We need the driven pulley of a five-speed drill press, 5,000 a year at a low price. The owner shifts one V-belt by hand between its grooves. Depths are measured down from the plane on which the clamping nut bears.
- Belt: 8 x 5 mm, 38 degrees, pitch line 2 mm under its back.
- Pitch diameters 48, 61, 74, 87 and 97.5 mm, with groove centres at depths 5, 15, 25, 35 and 45 mm.
- Seat: a steel sleeve with a 1:20 cone, 16 mm at depth 0 and 17 mm at depth 20. The nut pushes down on the pulley.
- A fixed iron neck, 50 mm across, rises round the sleeve to depth 24. It holds two bearings, between depths 29 and 57.
- Screw heads lie at depth 53.5 below the largest groove.
- Torque 4.0 N m on the largest groove; up to 2,596 rpm on the smallest.
- Belt pull about 150 N, estimated.

The neck stands where the lower grooves must be, so the pulley is a bell that hangs over it from a hub at the top. That also puts the largest groove, which carries the most torque, between the two bearings instead of above them.

At 5,000 a year I die-cast it in A380. The inside is stepped like the outside and leaves 3 mm of wall under each groove floor. The steps widen toward the open end, so one plain core draws out, and they pass the neck with more than 3 mm to spare.

Only grooves and bore are turned. The grooves are 7 mm deep for a 5 mm belt, so the belt wedges on its flanks and never touches the floor.

The hub is 20 mm long and joins the rim through a 5 mm web. Its bore is 0.03 mm smaller than the sleeve's cone. On a 1:20 taper the nut therefore draws it down 0.03 × 20 = 0.6 mm, and the cone carries the torque without a key.

The model, in CadQuery:

```python
"""Spindle pulley. A bell over the head's neck, drawn onto the sleeve's 1:20 cone.

Heights run up from the open end at z = 0. The nut bears at z = 50, which is depth 0 in the brief.
"""

from math import radians, tan
import cadquery as cq

SLEEVE_BEARING = (17, 24.4, 40, 12)
SPINDLE_STEPS = (97.5, 87, 74, 61, 48)
GROOVE_PITCH = 10
GROOVE_DEPTH = 7
PULLEY_WALL = 3
PULLEY_H = GROOVE_PITCH * len(SPINDLE_STEPS)
BELT_W = 8
BELT_CORD = 2
BELT_FLANK = tan(radians(19))
CONE_H = 20
CONE_GRIP = 0.015
PULLEY_THREAD = 16


def outline(*corners):
    """A polygon; a corner's third number rounds it."""
    points = [c[:2] for c in corners]
    sketch = cq.Sketch().polygon([*points, points[0]])
    for u, v, radius in (c for c in corners if len(c) == 3):
        sketch = sketch.vertices(cq.selectors.NearestToPointSelector((u, v, 0))).fillet(radius).reset()
    return sketch


def grooves(steps):
    """The rim of a stepped pulley, from below."""
    corners = []
    for k, d in enumerate(steps):
        rim, middle, floor = d / 2 + BELT_CORD, (k + 0.5) * GROOVE_PITCH, BELT_W / 2 - GROOVE_DEPTH * BELT_FLANK
        corners += [(rim, k * GROOVE_PITCH), (rim, middle - BELT_W / 2), (rim - GROOVE_DEPTH, middle - floor),
                    (rim - GROOVE_DEPTH, middle + floor), (rim, middle + BELT_W / 2), (rim, (k + 1) * GROOVE_PITCH)]
    return corners


def pulley_lining(steps):
    """The cast steps that lie one wall inside the grooves, from the top down to the pulley's mouth."""
    corners = []
    for k in reversed(range(len(steps))):
        r, middle = steps[k] / 2 + BELT_CORD - GROOVE_DEPTH - PULLEY_WALL, (k + 0.5) * GROOVE_PITCH
        corners += [(r - 0.4, middle + 3.5, 1.5), (r, middle - 4, PULLEY_WALL)]
    return [*corners[:-1], (r, 0)]


def spindle_pulley_hollow():
    """The cast inside, from the hub to the largest step."""
    web = PULLEY_H - 5
    _, (r, knee, _), *lining = pulley_lining(SPINDLE_STEPS)
    return [(12, PULLEY_H - CONE_H, 1), (12.7, web, 1.2), (r - 0.3, web, 1.2), (r, knee, PULLEY_WALL), *lining]


def spindle_pulley_seat():
    return [(PULLEY_THREAD / 2 - CONE_GRIP, PULLEY_H), (SLEEVE_BEARING[0] / 2 - CONE_GRIP, PULLEY_H - CONE_H)]


profile = outline(*grooves(SPINDLE_STEPS), *spindle_pulley_seat(), *spindle_pulley_hollow())

result = cq.Workplane("XZ").placeSketch(profile).revolve(360, (0, 0, 0), (0, 1, 0))
```
